When someone tugs, pushes or twists the cable of a small transparent figure, this part must keep the load off the plugs inside. The cable, 7 mm thick in its guard, enters level through a 2 mm end wall. Taking the cable's centre at that wall's outer face as datum, the wall has an opening for this part, 7.2 mm wide and reaching 7.5 mm up. A nylon tie, 2.5 mm wide and 1 mm thick, will strap the cable to it just inside the wall. The space behind the wall is 22 mm wide and 21 mm long. The part stays in view indoors, and five a year are needed.

A push or twist goes from the tie into this plate and on into the end wall. A tenon 7 mm wide and 2 mm long fills the wall's thickness and is cemented there. At 4 mm thick, the plate fills the opening from the top of the guard upward, so the cable lies against its underside.

Behind the wall the plate widens to 19 mm, and its shoulders rest on the wall's inner face. Two notches, 3 mm square, are cut beside the 7 mm neck for the 2.5 mm tie. A pull on the cable presses the tie against the wall, and a push presses it against the notches' far edges, so it can slide no more than 0.5 mm.

Clear acrylic matches the wall and bonds to it with the same cement. The shape is flat, and one laser cut makes it.

The model, in build123d:

```python
"""Tie anchor. x = 0 is the end wall's outer face, and x runs inward; z = 0 is the plate's underside, 3.5 mm above the cable's centre."""

from build123d import *

WALL = 2
BLOCK = 4
SLEEVE_D = 7
ANCHOR_L, ANCHOR_W, NOTCH = 7, 19, 3
FROM_END = (Align.MIN, Align.CENTER)

# Its tenon goes through the end wall, and the tie passes its two notches
with BuildPart() as anchor:
    with BuildSketch():
        Rectangle(WALL, SLEEVE_D, align=FROM_END)
        with Locations((WALL, 0)):
            Rectangle(ANCHOR_L, ANCHOR_W, align=FROM_END)
            with GridLocations(0, SLEEVE_D + NOTCH, 1, 2):
                Rectangle(NOTCH, NOTCH, align=FROM_END, mode=Mode.SUBTRACT)
    extrude(amount=BLOCK)

result = anchor.part
```
